The left side of a floor-standing chiller needs a removable cover that lets warm air out. In mm: x from the middle of the side, forward positive; z from the floor.

- The cabinet is 730 deep. The deck on top has its corners cut at 45°, 22 each way; front and rear panels end 43 in from the side's face.
- Frame posts, their edges rounded to a radius of 3, stand 15 behind the side's face and 17 behind front and rear. They end at z 825.
- Fixing points: base flange (±250, 93), shelf flange (±250, 643). Their spacing varies with the welded frame. The base flange ends at z 85, the shelf flange spans 635 to 655.
- Deck: screws at (±224, 1161.5), skirt from 1155, plate at 1169.8.
- A drain socket, 28 across, sticks out at (285, 130) with a valve on it. The panel must come off while the tank is full.
- About 630 m³/h of air leaves here, below the shelf. No vent wider than 12.
- 500 a year.

A full tank means the drain valve has to stay on while this panel comes off. So a notch 34 mm wide runs up from the lower edge round the 28 mm socket, and with the deck removed the panel lifts away over it.

The sheet is 1.2 mm steel DC01, powder-coated. Both ends fold round the 22 mm corner bevels and 20 mm along front and rear, leaving 1 mm seams. The bevels clear the posts by about 7 mm, and the folds stiffen the panel above z 825, where no post backs it.

Air leaves through 208 fret motifs of four slots each, 4 mm wide. They open 0.097 m², so 630 m³/h passes at 1.8 m/s. Those 832 cut-outs are why I choose a turret punch over a laser, which would have to pierce each one. The brackets' corners have a 4 mm radius outside and are sharp inside, which standard tools can't cut, so the punch needs a special tool that cuts a whole motif at each of 208 strokes. With 265 mm of cut edge, a stroke takes about 100 kN, which a 200 kN machine gives.

The panel hangs from round holes at the shelf. The lower holes are slots, 7.5 mm high, to take up the frame's variation. Two clinch nuts at the top receive the deck's screws.

The part in CadQuery (millimetres):

```python
"""Left panel. x runs forward from the middle of the side, y is the height above the floor (the brief's z), and z points outward from the panel's outer face."""

import cadquery as cq

BEVEL = 22
POST_FACE = 20
HALF_D = 365
SHEET = 1.2
Z_SKIRT, Z_SEAM, Z_BAND, Z_TOP = 85, 655, 1155, 1171
Z_PANEL = Z_TOP - 2 * SHEET
MOTIF_W, MOTIF_H, MOTIF_SLOT, MOTIF_WEB, MOTIF_R, DASH = 40, 25, 4, 5, 4, 8
MOTIF_PITCH, Z_MOTIFS = (MOTIF_W + MOTIF_WEB, MOTIF_H + MOTIF_WEB), 380
SIDE_MOTIFS = (13, 16, Z_MOTIFS + MOTIF_PITCH[1] / 2)
M4_CLEAR = 4.5
M4_CLINCH = 5.4
Z_LOW_SCREW, Z_MID_SCREW, Z_DECK_SCREW = Z_SKIRT + 8, Z_SEAM - 12, Z_BAND + 6.5
DECK_SCREW_X = 224
SIDE_SCREW_Y = 250
SCREW_SLOT = 7.5
DRAIN_SLOT = 34
DRAIN_Y = -285
Z_DRAIN = 130
BOTH = (-1, 1)
SIDE_SCREWS = [(s * SIDE_SCREW_Y, z) for z in (Z_LOW_SCREW, Z_MID_SCREW) for s in BOTH]
DECK_SCREWS = [(s * DECK_SCREW_X, Z_DECK_SCREW) for s in BOTH]


def motifs(columns, rows, z):
    """The fret pattern: two facing brackets with a dash in each."""
    depth = 4 * SHEET
    motif = (
        cq.Workplane("XY")
        .box(MOTIF_W, MOTIF_H, depth)
        .edges("|Z")
        .fillet(MOTIF_R)
        .cut(cq.Workplane("XY").box(MOTIF_W - 2 * MOTIF_SLOT, MOTIF_H - 2 * MOTIF_SLOT, 2 * depth))
        .union(cq.Workplane("XY").box(2 * DASH + MOTIF_WEB, MOTIF_SLOT, depth))
        .cut(cq.Workplane("XY").box(MOTIF_WEB, 2 * MOTIF_H, 2 * depth))
        .val()
    )
    return (
        cq.Workplane("XY", origin=(0, z, 0))
        .rarray(*MOTIF_PITCH, columns, rows)
        .eachpoint(lambda place: motif.moved(place), useLocalCoordinates=True)
    )


def side_panel():
    """A side whose ends fold round the bevelled corners to the seams. It hangs from the shelf flange; slots at the base flange take up the frame's variation in height."""
    half, drop = HALF_D - BEVEL, BEVEL + POST_FACE
    return (
        cq.Workplane("XZ", origin=(0, Z_PANEL, 0))
        .polyline([(-HALF_D, -drop), (-HALF_D, -BEVEL), (-half, 0), (half, 0), (HALF_D, -BEVEL), (HALF_D, -drop)])
        .close()
        .extrude(Z_PANEL - Z_SKIRT)
        .edges("|Y and (not <Z)")
        .fillet(2 * SHEET)
        .faces("<Z or |Y")
        .shell(-SHEET)
        .copyWorkplane(cq.Workplane("XY"))
        .pushPoints(SIDE_SCREWS[:2])
        .slot2D(SCREW_SLOT, M4_CLEAR, 90)
        .cutBlind(-2 * SHEET)
        .pushPoints(SIDE_SCREWS[2:])
        .circle(M4_CLEAR / 2)
        .cutBlind(-2 * SHEET)
        .pushPoints(DECK_SCREWS)
        .circle(M4_CLINCH / 2)
        .cutBlind(-2 * SHEET)
    )


DRAIN_NOTCH = ((-DRAIN_Y, Z_DRAIN - 23), DRAIN_SLOT + 46, DRAIN_SLOT)


def left_tray():  # its notch lets it lift off over the drain while the bath is full
    point, length, width = DRAIN_NOTCH
    return side_panel().pushPoints([point]).slot2D(length, width, 90).cutBlind(-2 * SHEET)


panel = left_tray()
cutouts = motifs(*SIDE_MOTIFS)

result = panel.cut(cutouts)
```
